For moving a 504 kg loader bucket by crane, each side needs a point to hook a sling, under the frame's top rail.

- The rail is a 76.2 mm square tube with a 4.76 mm wall. Its underside is the datum for height.
- Along the rail, the free length lies between two uprights, 76 and 362 mm from the frame's rear face. The point sits at 220 mm.
- It must take a shackle pin of up to 36 mm.
- Load: the whole 5 kN on one point if the other sling goes slack, plus 2.5 kN sideways from a slanting sling.
- It may hang down 100 mm at most, to stay clear of parts below.
- Outdoors, muddy, handled with gloves.

We need 800 a year.

A flat plate needs only one laser cut. It is made to be welded upright on top of the rail, near the outer wall. Under the rail, where the brief puts the point, the bucket can't be lifted by it: the rail is 76 mm wide and lies right over the shackle, which can't turn up to the sling. Only an eye that juts out past the bucket's side would get round that, and it would catch on things.

So the brief's place has to be given up, and the lead engineer is asked to agree to a new one: on top of the rail, with the eye's middle 350 mm from the rear face instead of 220, ahead of the flow valve on the left rail. That is still behind the bucket's centre of mass, which lies about 400 mm from the rear face.

The plate is 9.53 mm S355, with a 40 mm hole that gives a 36 mm pin 4 mm of play for mud and paint.

The hole's centre is 45 mm above the rail. A shackle with a 36 mm pin has lugs about 70 mm across or more, which at 32 mm would run 3 mm into the rail. An upward pull presses the pin on the nose: 5,000 / (36 x 9.53) = 15 MPa. A 37 mm radius round the hole leaves at least 17 mm of metal beside and above it. The nose ends 82 mm above the rail, and nothing hangs down towards the parts below.

The sideways pull is the harder case. From the nose the flanks run out tangentially to a 150 mm base, so the root is long where bending is greatest. With 2.5 kN at the hole's upper edge, 65 mm up, the root sees 2,500 x 65 / 2,270 = 72 MPa, which S355 bears easily. The section through the hole sees about the same. The long base also spreads the load along the tube's thin wall.

It is welded on and painted with the frame.

The model, in CadQuery:

```python
"""Lifting eye, upright on top of the rail. It lies behind the centre of mass: a sling's third leg goes round the cutting edge."""

import math

import cadquery as cq

T10 = 9.53
EYE_BASE = 150
EYE_RISE = 45  # keeps the shackle's lugs off the rail
EYE_R = 37
EYE_HOLE = 40

# The flanks touch the nose at 34 degrees
nose_x = EYE_R * math.cos(math.radians(34))
nose_y = EYE_RISE + EYE_R * math.sin(math.radians(34))

result = (
    cq.Workplane("XY")
    .moveTo(-nose_x, nose_y)
    .threePointArc((0, EYE_RISE + EYE_R), (nose_x, nose_y))
    .lineTo(EYE_BASE / 2, 0)
    .lineTo(-EYE_BASE / 2, 0)
    .close()
    .moveTo(0, EYE_RISE)
    .circle(EYE_HOLE / 2)
    .extrude(T10)
)
```
